The hull of a tracked robot needs a bottom, 200 a year, between aluminium side plates whose inner faces stand at x ±252 mm, from a bumper bar at y -617 to a rear wall at y 694 (y rearward from the deck's middle, z up from the ground); both end members start at z 268. Two 35 kg battery packs, under shocks of 3 g, each stand on two bars 180 mm long at x ±204, centred at y 28 and 310, with the bars' feet at z 206, and two motors above y -185 shed their heat into the bottom through welded saddles. At least 180 mm must stay free above the ground, and the bay ahead of a cross wall, whose front face is at y -366, is open to rain and has to empty itself.

One plate of 5052-H32, laser-cut and bent twice, does the job of three plates and saves two seams across the belly. The alloy folds and welds well, and carries the motors' heat away. The underside lies at z 200 from y -180 to 520 and rises to 270 at both ends, to meet the bar and the rear wall.

At 3 g each bar presses with 515 N, 48 mm from the side weld. Over the bar's 180 mm that makes 23 MPa in 6 mm plate, so the packs are no trouble. The inside bend radius is 12 mm, twice the thickness.

The front slope falls rearward, so rain collects against the cross wall. Three slots of 50 x 10 mm lie there, their edges about 6 mm ahead of the wall so that they clear its weld. The cut edges are broken by 0.3 mm for the paint.

The part in CadQuery (millimetres):

```python
"""Tub floor."""

import math
import cadquery as cq

COVER_T = 3  # sheet of the cover ahead of the bumper bar
EDGE_BREAK = 0.3  # on the floor's cut edges
WING_Y = -562
SWEEP = 66
BUMPER_Y = WING_Y - SWEEP
TUB_X, SIDE_T, TUB_T = 260, 8, 6
TUB_IN = TUB_X - SIDE_T
BELLY_Z = 200
BELLY_Y = (-180, 520)
FLOOR_FRONT_Z, FLOOR_REAR_Z = 270, 270
FRONT_WALL_Y = -360
TAIL_Y = 700
BUMPER_BAR_T = 8
NOSE_DRAIN, NOSE_DRAIN_X, NOSE_DRAIN_Y = (50, 10), (-215, 0, 215), FRONT_WALL_Y - TUB_T - 12  # at the toe of the front wall's weld
BEND_R = 2 * TUB_T  # inside


def floor_z(y):
    """Height of the belly's underside ahead of its front crease."""
    return BELLY_Z + (FLOOR_FRONT_Z - BELLY_Z) * (BELLY_Y[0] - y) / (BELLY_Y[0] - BAR_BACK)


def cut_edge(edge):
    """Whether an edge belongs to the outline or an opening, not to a bend or a corner through the sheet."""
    through = abs(edge.Length() - TUB_T) < 0.01
    bend = abs(edge.Length() - 2 * TUB_IN) < 0.01 and edge.Center().z < (BELLY_Z + FLOOR_FRONT_Z) / 2
    return not through and not bend


BAR_BACK = BUMPER_Y + COVER_T + BUMPER_BAR_T

profile = [(BAR_BACK, FLOOR_FRONT_Z), (BELLY_Y[0], BELLY_Z), (BELLY_Y[1], BELLY_Z), (TAIL_Y - TUB_T, FLOOR_REAR_Z)]
front = math.atan2(FLOOR_FRONT_Z - BELLY_Z, BELLY_Y[0] - BAR_BACK)
rear = math.atan2(FLOOR_REAR_Z - BELLY_Z, TAIL_Y - TUB_T - BELLY_Y[1])
inside = [
    (BAR_BACK + TUB_T * math.sin(front), FLOOR_FRONT_Z + TUB_T * math.cos(front)),
    (BELLY_Y[0] + TUB_T * math.tan(front / 2), BELLY_Z + TUB_T),
    (BELLY_Y[1] - TUB_T * math.tan(rear / 2), BELLY_Z + TUB_T),
    (TAIL_Y - TUB_T - TUB_T * math.sin(rear), FLOOR_REAR_Z + TUB_T * math.cos(rear)),
]
floor = (
    cq.Workplane("YZ")
    .polyline(profile + inside[::-1])
    .close()
    .extrude(TUB_IN, both=True)
)
floor = floor.edges("|X").edges(">>Z[1]").fillet(BEND_R)
floor = floor.edges("|X").edges("<Z").fillet(BEND_R + TUB_T)

# the nose bay drains here
slope = cq.Plane(
    origin=(0, NOSE_DRAIN_Y, floor_z(NOSE_DRAIN_Y)),
    xDir=(1, 0, 0),
    normal=(0, FLOOR_FRONT_Z - BELLY_Z, BELLY_Y[0] - BAR_BACK),
)
drains = (
    cq.Workplane(slope)
    .pushPoints([(x, 0) for x in NOSE_DRAIN_X])
    .slot2D(*NOSE_DRAIN)
    .extrude(TUB_T)
)
floor = floor.cut(drains)

result = floor.edges().filter(cut_edge).chamfer(EDGE_BREAK)
```
